In a robot's wrist, a short shaft takes the twist drive from a long splined shaft to a mitre gear, turning inside a hollow shaft with a 27 mm bore. From the gears' apex, the mitre gear ends at 32.5 mm; it has a 14 mm P3G polygon bore and a 0.5 mm shim behind it. A 17 × 30 × 7 bearing follows at 33 mm, a 25 × 32 × 4 bearing at 168 mm, and a 25 mm lip seal at 173 to 177 mm. The driving spline, module 0.8 with 19 involute teeth of 20 degrees, starts at 180 mm with a 2 mm chamfer and must slide in at assembly. Peak torque is 61 N m, at about 2,000 rpm in grease. The maker needs 400 a year.

Bright bar of 25.4 mm in 42CrMo4 passes the 27 mm bore with 0.8 mm to spare all round, so the long middle stays as bought.

The gear end carries a milled polygon, because a spline hob would run into the bearing's seat just behind it. Its slimmest core is about 13 mm, and 61 N m twists it with roughly 140 MPa, which this steel bears without hardening. An M6 thread in the end takes the screw that clamps gear, shim and bearing against a 21 mm collar.

At the other end a broached socket takes the driving spline over 16 mm of full teeth. The broach runs out into an 18.5 mm groove at its bottom, and the mouth is chamfered 2 mm so that the spline finds its way in. The bearing and seal seats are ground.

The model, in build123d:

```python
"""J6 pinion shaft."""

import math
from collections import namedtuple
from build123d import *

X, Y, Z = (1, 0, 0), (0, 1, 0), (0, 0, 1)
NZ = (0, 0, -1)
Seat = namedtuple("Seat", "name at way d depth island lead", defaults=(0, False))  # round face, recess or bore; island: a spigot left standing; lead: its chamfer, in LEADs
Flat = namedtuple("Flat", "name at way across along depth")  # oblong face
Lobed = namedtuple("Lobed", "name at way lobes depth")  # a polygon shaft end
Holes = namedtuple("Holes", "name at way d depth tapped through sunk fine", defaults=(False, False, 0, 0))  # sunk: depth of the counterbore; fine: pitch of a fine thread
Turned = namedtuple("Turned", "start outside inside tapped foot nose leads mouths relief", defaults=((), None, None, False, (), (), ()))
Teeth = namedtuple("Teeth", "module count start end")
Spline = namedtuple("Spline", "module count bore")  # involute, centred on its flanks; bore: of the hub
Lobes = namedtuple("Lobes", "d rise")  # polygon of six arcs, with the sizes of DIN 32711 P3G
DRAFT = 1
LEAD, EDGE = 1, 0.5  # lead-in of seats; chamfer of turned edges
GRIP, SLIDE = 0.012, 0.012  # a k6 journal is tight in its bearing, and the outer ring slides in an H6 bore
SHIM = 0.5
MILL_R = 8  # corner of a milled pocket
BACKLASH, SPLINE_PLAY = 0.15, 0.04  # the backlash allows for flanks that stay as hardened, for want of a gear grinder
PITCH = {4: 0.7, 5: 0.8, 6: 1, 8: 1.25, 10: 1.5, 12: 1.75, 16: 2, 20: 2.5}
TAP_DRILL = {4: 3.3, 5: 4.2, 6: 5, 8: 6.8, 10: 8.5, 12: 10.2, 16: 14, 20: 17.5}
COUNTERBORE = {5.5: 10, 6.6: 11, 9: 15, 11: 17.5, 13.5: 20, 17.5: 26, 22: 33}
Bevel = namedtuple("Bevel", "module count face back hub shaft lobes")
GEAR_LOBES = Lobes(14, 0.44)
J6_BEVEL = Bevel(2, 24, 11, 33, 25, 17, GEAR_LOBES)
SHAFT_MODULE = 0.8
J5_SPLINE = Spline(SHAFT_MODULE, 41, 32)
J6_SPLINE = Spline(SHAFT_MODULE, 19, 14.5)


def splined(spline, start, end):
    return Teeth(spline.module, spline.count, start, end)


def polygon_end(lobes, root, end):
    return Lobed("polygon", [(0, 0, root)], Z if end > root else NZ, lobes, abs(end - root))


END_SCREW = (6, 16)  # holds a gear on its shaft
QUILL_TIP = 33
BEVEL_TIP = 18.5
BEVEL_ROOT = J6_BEVEL.back - SHIM + 0.1
BEVEL_END = polygon_end(GEAR_LOBES, BEVEL_ROOT, BEVEL_TIP)
QUILL = Turned(QUILL_TIP, [(45 + GRIP, 172), (50.8, 218), (50, 236)], [(30 + SLIDE, 40), (27, 168), (J5_SPLINE.bore + SLIDE, 236)],
               leads=(EDGE, 1.5), mouths=(EDGE, 2), relief=(36, 203, 208))
J6_PINION_SHAFT = Turned(BEVEL_TIP, [(17 + GRIP, 40), (21, 44), (25.4, 162), (25 + GRIP, 200)], [(0, 174), (J6_SPLINE.bore, 200)],
                         foot=END_SCREW, leads=(EDGE, LEAD), mouths=(EDGE, 2), relief=(18.5, 175, 179))


def facing(at, way):
    """The plane through a point whose normal is one of the axes."""
    return Plane(origin=at, x_dir=Y if way[0] else X, z_dir=way)


def polar(r, angle):
    return r * math.cos(math.radians(angle)), r * math.sin(math.radians(angle))


def belt(*lobes, inset=0):
    """The outline that runs anticlockwise round circles (u, v, radius); a negative radius is a hollow corner."""
    lobes = [(Vector(u, v), r - inset) for u, v, r in lobes]
    runs, edges = [], []
    for (a, ra), (b, rb) in zip(lobes, lobes[1:] + lobes[:1]):
        along, lean = (b - a).normalized(), (ra - rb) / (b - a).length
        out = along * lean + Vector(along.Y, -along.X) * math.sqrt(1 - lean * lean)
        runs.append((a + out * ra, b + out * rb))
    for (p, q), (following, _) in zip(runs, runs[1:] + runs[:1]):
        edges.append(Edge.make_line(p, q))
        if (following - q).length > 1e-6:
            edges.append(Edge.make_tangent_arc(q, q - p, following))
    return Face(Wire(edges))


def rounded(*corners):
    """A polygon (u, v, corner radius), anticlockwise."""
    lobes = []
    for k, (u, v, r) in enumerate(corners):
        here = Vector(u, v)
        back, ahead = ((Vector(*corners[(k + s) % len(corners)][:2]) - here).normalized() for s in (-1, 1))
        centre = here + (back + ahead) * (r / abs(ahead.cross(back).Z))
        lobes.append((centre.X, centre.Y, math.copysign(r, ahead.cross(back).Z)))
    return belt(*lobes)


def oblong(u0, u1, v0, v1, r):
    return rounded((u0, v0, r), (u1, v0, r), (u1, v1, r), (u0, v1, r))


def disc(u, v, r):
    return Face(Wire.make_circle(r, Plane((u, v, 0))))


def polygon(lobes, grow=0):
    """Three lobes of constant width, one of them on +x. Each centre carries a crest, and the flank opposite."""
    centre, crest = 2 * lobes.rise / (2 - math.sqrt(3)), lobes.d / 2 + lobes.rise
    arcs = [(Vector(*polar(centre * (-1) ** k, 60 * k)), grow + (lobes.d - crest + centre if k % 2 else crest - centre), 60 * k) for k in range(6)]
    return Face(Wire([Edge.make_three_point_arc(*[at + Vector(*polar(r, towards + a)) for a in (-30, 0, 30)]) for at, r, towards in arcs]))


def laid(face, axis, level):
    """An outline across an axis: (u, v) is (y, z) across X, (x, z) across Y and (x, y) across Z."""
    return Pos(Vector(axis) * level) * ({X: Plane.YZ, Y: Plane.XZ, Z: Plane.XY}[axis] * face)


def slab(face, axis, start, end, edge=0, draft=DRAFT):
    """An outline drawn out from start to end, with draft and a rounded far edge."""
    way = Vector(axis) * math.copysign(1, end - start)
    face = laid(face, axis, start)
    with BuildPart() as body:
        extrude(face if face.normal_at().dot(way) > 0 else -face, abs(end - start), dir=way, taper=draft)
        if edge:
            fillet(body.faces().sort_by(Axis((0, 0, 0), way))[-1].edges(), edge)
    return body.part


def prism(face, axis, start, end):
    return slab(face, axis, start, end, draft=0)


def spun(corners, axis=Z, at=(0, 0, 0)):
    """A body of revolution from its half section (radius, height, corner radius)."""
    with BuildPart() as body:
        revolve(Plane.XZ * rounded(*[(*c, 0)[:3] for c in corners]), Axis.Z)
    return Location(facing(at, axis)) * Rot(0, 0, 37) * body.part


def rod(d, axis, start, end, u=0, v=0):
    return prism(disc(u, v, d / 2), axis, start, end)


def pitch_of(holes):
    return holes.fine or PITCH[holes.d]


def tap_drill(holes):
    return holes.d - holes.fine if holes.fine else TAP_DRILL[holes.d]


def is_reamed(f):
    return isinstance(f, Holes) and "H7" in f.name


def under_ream(d):
    """The drill that goes before a reamer."""
    return round(d) - (0.3 if d < 13 else 0.5)


def drill_size(holes):
    return tap_drill(holes) if holes.tapped else under_ream(holes.d) if is_reamed(holes) else holes.d


def drill_depth(holes):
    """A blind hole is drilled two pitches past its thread, or a little past the reamer."""
    return holes.depth if holes.through else holes.depth + (2 * pitch_of(holes) if holes.tapped else 2 * is_reamed(holes))


def cutter(f):
    """What a feature takes away, about its own origin."""
    if isinstance(f, Flat):
        return prism(oblong(-f.across / 2, f.across / 2, -f.along / 2, f.along / 2, MILL_R), Z, 0, f.depth)
    if isinstance(f, Lobed):
        return rod(2 * f.lobes.d, Z, 0, f.depth) - prism(polygon(f.lobes, -SLIDE / 2), Z, 0, f.depth)
    r = f.d / 2
    if isinstance(f, Holes):
        core, deep, point = drill_size(f) / 2, drill_depth(f), 0.364 if is_reamed(f) else 0.6
        tip = [(0, -deep)] if f.through else [(0, -deep - point * core), *([(core, -deep), (core, -f.depth)] if core < r else [])]
        mouth = [(r, -f.sunk), (COUNTERBORE[f.d] / 2, -f.sunk), (COUNTERBORE[f.d] / 2, 0)] if f.sunk else [(r, 0)]
        return spun([*tip, (r, -f.depth), *mouth, (0, 0)])
    hub, lead = f.island / 2, isinstance(f, Seat) and f.lead * LEAD
    outer = [(r, f.depth - lead), (r + lead, f.depth)] if lead and not hub else [(r, f.depth)]
    inner = [(hub - lead, f.depth), (hub, f.depth - lead)] if lead and hub else [(hub, f.depth)]
    return spun([(hub, 0), (r, 0), *outer, *inner])


def machine(features):
    """Cuts the features into the part that is being built."""
    for f in features:
        tool = cutter(f)
        add([Location(facing(p, f.way)) * tool for p in f.at], mode=Mode.SUBTRACT)


def cut(*bodies):
    for body in bodies:
        add(body, mode=Mode.SUBTRACT)


def steps(start, sizes):
    """(diameter, from, to) of each step."""
    return [(d, a, b) for (d, b), a in zip(sizes, [start] + [z for _, z in sizes])]


def contour(start, sizes, side, ends=()):
    """The points (r, z) of an outside (side 1) or a bore (side -1), with every standing edge chamfered."""
    points, rows = [], steps(start, sizes)
    for k, (d, a, b) in enumerate(rows):
        drilled_hole = side < 0 and d < 24
        drops = [EDGE if n in (-1, len(rows)) else 0 if drilled_hole else side * (d - rows[n][0]) / 2 for n in (k - 1, k + 1)]
        first, last = (0 if drop <= 0 or not d else EDGE if drop >= 2 * EDGE else drop for drop in drops)
        if ends and d:
            first, last = first if k else ends[0], last if k + 1 < len(rows) else ends[1]
        points += [(d / 2 - side * first, a), (d / 2, a + first), (d / 2, b - last), (d / 2 - side * last, b)]
    return [p for p, q in zip(points, [(-1, 0)] + points) if math.dist(p, q) > 1e-6]


def outside_contour(sizes):
    points = contour(sizes.start, sizes.outside, 1, sizes.leads)
    return points[:1] + points[4:] if sizes.nose else points


def end_holes(sizes):
    ends = ((sizes.tapped, sizes.outside[-1][1], Z), (sizes.foot, sizes.start, NZ))
    return [Holes("end screw", [(0, 0, z)], way, *thread, True) for thread, z, way in ends if thread]


def turned(sizes):
    end = sizes.outside[-1][1]
    with BuildPart() as piece:
        with BuildSketch(Plane.XZ):
            Polygon(*outside_contour(sizes), *contour(sizes.start, sizes.inside or [(0, end)], -1, sizes.mouths)[::-1], align=None)
        revolve(axis=Axis.Z)
        if sizes.relief:
            cut(rod(sizes.relief[0], Z, *sizes.relief[1:]))
        machine(end_holes(sizes))
    return piece.part


def tooth_outline(module, count, stretch=1, backlash=BACKLASH, depth=2.25):
    """Involute teeth of 20 degrees, one on +x, as flanks of (rise over the pitch circle, angle). stretch: back-cone radius over pitch radius of a bevel gear."""
    pitch = module * count * stretch / 2
    base, root = pitch * math.cos(math.radians(20)), pitch - 1.25 * module
    roll = lambda r: math.degrees(math.sqrt(max(r / base, 1) ** 2 - 1) - math.acos(min(base / r, 1)))
    half = math.degrees((math.pi * module - backlash) / 4 / pitch) + roll(pitch)
    radii = [root + depth * module * k / 6 for k in range(7)]
    return [[(r - pitch, 360 * k / count + s * stretch * (half - roll(r))) for r in radii[::-s]] for k in range(count) for s in (-1, 1)]


def toothed_wire(flanks):
    return Wire([e for a, b in zip(flanks, flanks[1:] + flanks[:1]) for e in (Edge.make_spline(a), Edge.make_line(a[-1], b[0]))])


def cut_teeth(teeth):
    pitch = teeth.module * teeth.count / 2
    flanks = [[Vector(*polar(pitch + rise + 0.02 * (rise > 0.99 * teeth.module), a)) for rise, a in flank] for flank in tooth_outline(teeth.module, teeth.count)]
    cut(prism(Face(Wire.make_circle(pitch + 4 * teeth.module), [toothed_wire(flanks)]), Z, teeth.start, teeth.end))


def cut_keyway(way):
    cut(prism(oblong(0, way.reach, -way.width / 2, way.width / 2, 0), Z, way.start, way.end))


def hub_flanks(spline):
    pitch = spline.module * spline.count / 2
    return [[Vector(*polar(pitch + rise, a)) for rise, a in flank] for flank in tooth_outline(spline.module, spline.count, 1, BACKLASH - 2 * SPLINE_PLAY, 2.5)]


def cut_hub_spline(spline):
    cut(prism(Face(toothed_wire(hub_flanks(spline))), Z, spline.start, spline.end))


def gear(blank, *teeth, keyway=None, hub=None, lobes=None, milled=()):
    """A gear or a splined shaft. hub, lobes: the spline or the polygon in its bore."""
    with BuildPart() as wheel:
        add(turned(blank))
        for row in teeth:
            cut_teeth(row)
        if keyway:
            cut_keyway(keyway)
        if hub:
            cut_hub_spline(hub)
        if lobes:
            cut(prism(polygon(lobes), Z, blank.start, blank.outside[-1][1]))
        machine(milled)
    return wheel.part


QUILL_SOCKET, J6_SOCKET = (splined(spline, shaft.relief[2], shaft.outside[-1][1]) for spline, shaft in ((J5_SPLINE, QUILL), (J6_SPLINE, J6_PINION_SHAFT)))

result = gear(J6_PINION_SHAFT, hub=J6_SOCKET, milled=[BEVEL_END])
```
